- Carries a pair of fixed horns on which line crews hang a portable loadbreak tool.
- Datum: an M10 bolt's axis on the lower face of a support arm; the part is clamped there under a 20 mm washer.
- A hood's side walls, 37 apart inside, reach 10.5 below that face beside the bolt and must keep the part square.
- The horns' flat base seats on a vertical face 76 forward, with two 4 mm rivets 61.5 below the datum, 7.5 either side of the middle.
- Above, a copper leaf starts 34 forward and 11 above the datum and slopes down at 34 degrees. It sinks about 3.35 mm, measured square to its face, in use near the horns; don't touch it.
- Load: 200 N downward, 116 forward and 23.5 aside.
- Outdoor use; 100,000 a year.

Strength at the bolt decides this piece. The tool's load makes 200 × 0.116 = 23 N·m, and across the bolt hole a 5 mm strip has (36.2 − 11) × 5²/6 = 105 mm³. That is 220 MPa: too near the limit of mild steel, comfortable for S355.

A progressive die blanks and bends it. The 4.2 mm rivet holes are narrower than the strip is thick, so they are drilled; galvanising follows.

The foot is 36.2 mm wide and fills the hood with 0.4 mm to spare each side, so one bolt is enough to hold it square. In front of it the strip narrows to 32, slopes down at 37 degrees beneath the leaf with at least 4.1 mm between the faces while the leaf is up, and then drops vertically to present the horns' seat.

The gap widens toward the lower bend, because the leaf sinks by 3.35 mm there. With that bend 3 mm higher, the gap would be 3.45 mm with the leaf up and just 0.1 mm with it down, less than the bends and the zinc can vary, and the bracket could touch the leaf. Where the bend lies, 2.2 mm stays clear under the sunken leaf.

The part in build123d (millimetres):

```python
"""Hook bracket. Origin on the bolt's axis in the arm's upper face, 11 above the datum; y points down and -x forward."""

from build123d import *

ARM_T = 11
BOLT_HOLE = 11
HOOD_T = 2.5
HOOD_W = 42
BRACKET_ENDS = (2, 2)
BRACKET_T, BRACKET_W, BRACKET_X, BRACKET_REAR = 5, 32, -73.5, 13
BRACKET_FOOT = ((BRACKET_REAR, HOOD_W / 2 - HOOD_T - 0.4, 2), (-36, HOOD_W / 2 - HOOD_T - 0.4, 2))  # it fills the hood, which squares it
BRACKET_PATH = ((BRACKET_REAR, ARM_T + BRACKET_T / 2), (-42, ARM_T + BRACKET_T / 2), (BRACKET_X, 37), (BRACKET_X, 81))  # the lower bend stays clear of the leaf when it sinks
HOOK_Y = 72.5
HOOK_RIVET_Z = 7.5
HOOK_HOLE = 4.2
MIN_Z = (Align.CENTER, Align.CENTER, Align.MIN)


def outline(corners):
    """A face from corners (x, y) or (x, y, radius)."""
    with BuildSketch() as sketch:
        Polygon(*[c[:2] for c in corners], align=None)
        for x, y, *radius in corners:
            if any(radius):
                fillet(sketch.vertices().sort_by_distance((x, y, 0))[0], radius[0])
    return sketch.sketch


def mirrored(half):
    """Corners of a shape that is symmetric about its first axis."""
    return (*half, *[(c[0], -c[1], *c[2:]) for c in reversed(half)])


def strip_section(path, t, r):
    """The edge of a strip of thickness t, bent along a path with inside radius r."""
    points = [Vector(p) for p in path]
    ways = [(b - a).normalized() for a, b in zip(points, points[1:])]
    sides = {1: [], -1: []}
    for p, a, b in zip(points, [ways[0], *ways], [*ways, ways[-1]]):
        mitre, turn = Vector(-a.Y - b.Y, a.X + b.X) / (1 + a.dot(b)), a.cross(b).Z
        for side, corners in sides.items():
            q = p + mitre * (side * t / 2)
            corners.append((q.X, q.Y, r if side * turn > 0 else r + t) if abs(turn) > 1e-6 else (q.X, q.Y))
    return outline(sides[1] + sides[-1][::-1])


def strip(path, t, r, width, ends):
    """A bent strip, its width along z; ends are the corner radii at its start and its end."""
    with BuildPart() as part:
        with BuildSketch():
            add(strip_section(path, t, r))
        extrude(amount=width / 2, both=True)
        for end, radius in zip((path[0], path[-1]), ends):
            if radius:
                fillet([min(part.edges(), key=lambda e: (e.center() - Vector(*end, side * width / 2)).length) for side in (1, -1)], radius)
    return part.part


def across(y):
    """The plane square to y, with local x along x and its normal toward +y."""
    return Plane((0, y, 0), x_dir=(1, 0, 0), z_dir=(0, 1, 0))


def bore(plane, d, length, at=(0, 0), mode=Mode.SUBTRACT):
    """A round hole, or with Mode.ADD a round boss, that runs from a plane along its normal."""
    with Locations(plane * Pos(*at)):
        Cylinder(d / 2, length, align=MIN_Z, mode=mode)


with BuildPart() as bracket:
    add(strip(BRACKET_PATH, BRACKET_T, BRACKET_T, BRACKET_W, BRACKET_ENDS))
    with BuildSketch(across(ARM_T)):
        add(outline(mirrored(BRACKET_FOOT)))
    extrude(amount=BRACKET_T)
    bore(across(ARM_T), BOLT_HOLE, BRACKET_T)
    for side in (1, -1):
        bore(Plane.YZ.offset(BRACKET_X - BRACKET_T), HOOK_HOLE, 2 * BRACKET_T, (HOOK_Y, side * HOOK_RIVET_Z))

result = bracket.part
```
